A gear shaft passes through the side wall of a pool robot's chassis and needs a bearing there. All depths run inward from the inner face of the shaft's outer pinion.

- The shaft is glass-filled PBT: 18 mm at depth 0, narrowing by 0.6 degrees a side to depth 39.7. A gear's hub closes it off at depth 40.
- The ASA chassis has a hole of 24.2 mm at depth 0 with the same taper. Its boss starts at 2.5 and the wall ends at about 17. A slot 3.6 mm wide runs out to 16 mm radius, down to depth 10.

The pinion loads the shaft with 57 N at its outer end, the gear with 19 N at its inner end, at 84 rpm. A track roller on the shaft, 17.5 mm outboard of the datum, adds up to 32 N. It runs in pool water, with no grease. Make 40,000 a year.

Glass-filled PBT would wear an ASA hole, and a ball bearing would rust or fill with sand. Acetal runs well in water alone, and the duty is light: 108 N over 18 x 39 mm is about 0.15 MPa on average.

The loads sit at both ends of the shaft, so the bush is 39 mm long and reaches well past the wall, almost to the gear. It leaves 0.5 mm to the pinion and 0.5 mm to the gear, and takes their end thrust.

The bore follows the shaft's taper with 0.15 mm of clearance all round. That taper is also the draft that the mould needs. The outside follows the chassis hole, 0.04 mm larger in radius, and presses in.

A collar 32 mm across and 2 mm thick stops it against the boss. A key 3.1 mm wide sits in the slot and keeps it from turning with the shaft.

CAD program (CadQuery, mm):

```python
"""Drive bush. z = 0 is the inner face of the outer pinion, and z points outboard: a depth of 10 is z = -10."""

import math
import cadquery as cq

SLIGHT = 0.6
HUB_X = 185
JOURNAL_D = 18
BUSH_D = 24
GEAR_W = 8
GEAR_X = 137
DRIVE_BUSH_L = HUB_X - GEAR_X - GEAR_W - 1


def tan(degrees):
    return math.tan(math.radians(degrees))


def block(xs, ys, zs, draft=0.0):
    """A pad, rib or pocket: its sizes hold at the first z, and it narrows toward the second."""
    (x0, x1), (y0, y1), (z0, z1) = sorted(xs), sorted(ys), zs
    e = abs(z1 - z0) * tan(draft)
    return (
        cq.Workplane("XY", origin=((x0 + x1) / 2, (y0 + y1) / 2, z0))
        .rect(x1 - x0, y1 - y0)
        .workplane(offset=z1 - z0)
        .rect(x1 - x0 - 2 * e, y1 - y0 - 2 * e)
        .loft(ruled=True)
    )


def turned(profile):
    """An outline in radius and z, turned about z."""
    return cq.Workplane("XZ").polyline(profile).close().revolve(360, (0, 0), (0, 1))


def bush(length):
    bore, r, e = JOURNAL_D / 2 + 0.15, BUSH_D / 2 + 0.14, tan(SLIGHT)
    top, seat, end = -0.5, -2.5, -0.5 - length
    body = turned([
        (bore + 0.5, top),
        (r + 4, top),
        (r + 4, seat),
        (r + seat * e, seat),
        (r + (end + 0.6) * e, end + 0.6),
        (r + end * e - 0.6, end),
        (bore + end * e, end),
        (bore + (top - 0.5) * e, top - 0.5),
    ])
    return body.union(block((r - 1, r + 2.5), (-1.55, 1.55), (seat + 0.5, -9.5), draft=SLIGHT))


result = bush(DRIVE_BUSH_L)
```
